A 161 g steel crescent, 19 mm high, lies in a pocket of an ASA collar on a pool cleaner and has to be shut in for good, kept dry under 3 m of water and kept from rattling as the cleaner jerks several times a second. The pocket's mouth has a rebate 2 mm deep and 1 mm wider all round than the crescent-shaped pocket, whose outline, from the axis of the tube it hugs, begins 10.5 mm out and lies between a 24 mm radius about that axis and a 27.8 mm radius about a point 19.5 mm out, which runs on at each side as a straight tangent, to 28.2 mm off the centre line where the pocket begins; the four corners there are rounded to 2 mm; with the weight against the far end, 0.5 mm remains between it and the rebate's floor. Plan for 20,000 a year.

Closing for good and sealing suggest a weld, and a weld wants the same plastic on both sides, so the lid is moulded in ASA like the collar.

It is a 2 mm plate that fills the rebate flush, with 0.1 mm of play round its edge. A sharp energy director, 0.35 mm high, runs as a closed line along the middle of the 1 mm ledge. Ultrasound melts it into a continuous seal.

Three conical pips on the inner face bridge the 0.5 mm gap. With 0.1 mm either way on the sintered weight's height and as much on the pocket's depth, that gap runs from 0.3 to 0.7 mm. Pips 0.54 mm high, which press by 0.04 mm at nominal sizes, can then leave 0.16 mm of slack, and the weight rattles. So the pips stand 0.8 mm high, 1.6 mm across at the base and 0.6 mm at the tip, and the tips crush on the weight as the weld closes: by 0.3 mm at nominal sizes, and by 0.1 to 0.5 mm over the tolerances. They also stand round the weight's centre of mass, which lies 30 mm out from the tube's axis: one is 36.5 mm out on the centre line, the other two 19.5 mm out and 21 mm to either side. That puts the centre of mass 5 mm inside their triangle; with the side pips 32.5 mm out it lies 2.5 mm outside, and the weight can rock. Behind each pip is a blind dimple, 5 mm across and 1 mm deep, which thins the plate there without opening a path for water.

The model, in CadQuery:

```python
"""Weight lid. Welded on the ledge round the pocket, which it keeps dry. Its three dimples are blind, and their pips hold the weight against the pocket's far end.

The axis of the tube that the pocket hugs is at x = 25.5, y = 0. The lid's outer face lies on z = 0, and its inner face is up."""

import math
import cadquery as cq

WALL = 2.5
DIRECTOR_W = 0.5
DIRECTOR_H = 0.35
TUBE_X = 25.5
COLLAR_H = 24
BAND_WALL = 2.2
COLLAR_PLAN = [(2, 32), (45, 30)]  # centres and radii
POCKET_R, POCKET_X = 24, 36
LID_T, LID_LEDGE = 2, 1  # the lid lies in a rebate of the pocket
WEIGHT_Z = (LID_T + 0.5, COLLAR_H - WALL)
LID_DIMPLES = [(62, 0), (45, 21), (45, -21)]  # round the weight's centre of mass


def director(edges, up):
    """An energy director: a sharp ridge along a closed, flat path, with its base sunk in the face that it stands on."""
    points = []
    for edge in edges:
        start, middle, end = [edge.tangentAt(t) for t in (0, 0.5, 1)]
        bend = math.degrees(start.getAngle(middle) + middle.getAngle(end))
        n = 1 + int(math.sqrt(edge.Length() * bend) / 4)
        stops = edge.positions([k / n for k in range(n)])
        last = points[-1] if points else None
        points += [point for point in stops if last is None or (point - last).Length > 1]
    rings = []
    for before, point, after in zip(points[-1:] + points, points, points[1:] + points[:1]):
        arrives = (point - before).normalized().cross(up)
        leaves = (after - point).normalized().cross(up)
        side = (arrives + leaves) * (DIRECTOR_W * 0.625 / (1 + arrives.dot(leaves)))
        base = point - up * (DIRECTOR_H / 4)
        rings.append([base - side, base + side, point + up * DIRECTOR_H])
    faces = [
        cq.Face.makeFromWires(cq.Wire.makePolygon([a[k], a[k - 1], b[k - 1], b[k]], close=True))
        for a, b in zip(rings[-1:] + rings, rings)
        for k in range(3)
    ]
    return cq.Solid.makeSolid(cq.Shell.makeShell(faces))


def pocket_plan(inset, z=0):
    """The crescent under the lower tube that holds the weight, as a loop of edges."""
    (xa, ra), (xb, rb) = [(x, radius - BAND_WALL - inset) for x, radius in COLLAR_PLAN]
    turn = math.acos((ra - rb) / (xb - xa))  # where the collar's tangents meet its circles
    inner = POCKET_R + inset
    r = 2 - inset / 2  # the rounded corners
    x = POCKET_X + inset + r
    y_out = (rb - r + (xb - x) * math.cos(turn)) / math.sin(turn)
    y_in = math.sqrt((inner + r) ** 2 - (x - TUBE_X) ** 2)
    lean = math.atan2(y_in, x - TUBE_X)

    def arc(cx, cy, radius, a, b):
        return cq.Edge.makeThreePointArc(
            *[
                cq.Vector(cx + radius * math.cos(angle), cy + radius * math.sin(angle), z)
                for angle in (a, (a + b) / 2, b)
            ]
        )

    arcs = [
        arc(xb, 0, rb, -turn, turn),
        arc(x, y_out, r, turn, math.pi),
        arc(x, y_in, r, math.pi, math.pi + lean),
        arc(TUBE_X, 0, inner, lean, -lean),
        arc(x, -y_in, r, math.pi - lean, math.pi),
        arc(x, -y_out, r, math.pi, 2 * math.pi - turn),
    ]
    edges = []
    for this, following in zip(arcs, arcs[1:] + arcs[:1]):
        edges.append(this)
        start, end = this.endPoint(), following.startPoint()
        if (end - start).Length > 0.001:
            edges.append(cq.Edge.makeLine(start, end))
    return edges


lid = (
    cq.Workplane("XY")
    .newObject([cq.Wire.assembleEdges(pocket_plan(0.1 - LID_LEDGE))])
    .toPending()
    .extrude(LID_T)
)
ridge = director(pocket_plan(0.05 - LID_LEDGE / 2, LID_T), cq.Vector(0, 0, 1))
lid = lid.union(cq.Workplane(obj=ridge))

# the tip crushes on the weight as the weld closes
pip = (
    cq.Workplane("XZ")
    .polyline([(0, LID_T - 0.2), (0.925, LID_T - 0.2), (0.3, WEIGHT_Z[0] + 0.3), (0, WEIGHT_Z[0] + 0.3)])
    .close()
    .revolve(360, (0, 0), (0, 1))
)
for x, y in LID_DIMPLES:
    lid = lid.union(pip.translate((x, y, 0)))
lid = lid.cut(cq.Workplane("XY").pushPoints(LID_DIMPLES).circle(2.5).extrude(LID_T / 2))

result = lid
```
